The die-cast aluminium frame of a hand tube cutter is split lengthwise, and at its neck the two halves must be held shut on a 12 mm bronze bush. The neck there is machined to 20.05 mm diameter over 9 mm, from a 23 mm shoulder to its free end. A knob turns round it with 23.4 mm clear inside, and the knob's hub runs 0.4 mm beyond the neck's end. The cutting force passes through the bush's flange and not through this part; 50,000 are needed a year.

A closed hoop holds both halves evenly and needs no room for a screw. I bore it to 20.00 mm, so that it presses on 0.05 mm tight. That is 0.25 per cent of the diameter, more than the steel can stretch elastically, so the neck has to close on the bush and take up part of it. The press and the bush's final bore need checking on first pieces.

With 22 mm outside it has a 1 mm wall and runs 0.7 mm clear of the knob. It is 8.8 mm long, so pushed against the shoulder it ends 0.2 mm short of the neck's end and can't rub on the hub.

A 0.4 mm chamfer in the leading end of the bore starts it over the soft aluminium. It is bored and parted from S355 steel tube, which wastes little metal.

The model, in CadQuery:

```python
"""Neck ring."""

import cadquery as cq

RING_D, RING_BORE, RING_L, RING_CHAMFER = 22, 20, 8.8, 0.4

result = (
    cq.Workplane("XY")
    .circle(RING_D / 2)
    .circle(RING_BORE / 2)
    .extrude(RING_L)
    .faces("<Z")
    .edges(cq.selectors.RadiusNthSelector(0))
    .chamfer(RING_CHAMFER)
)
```
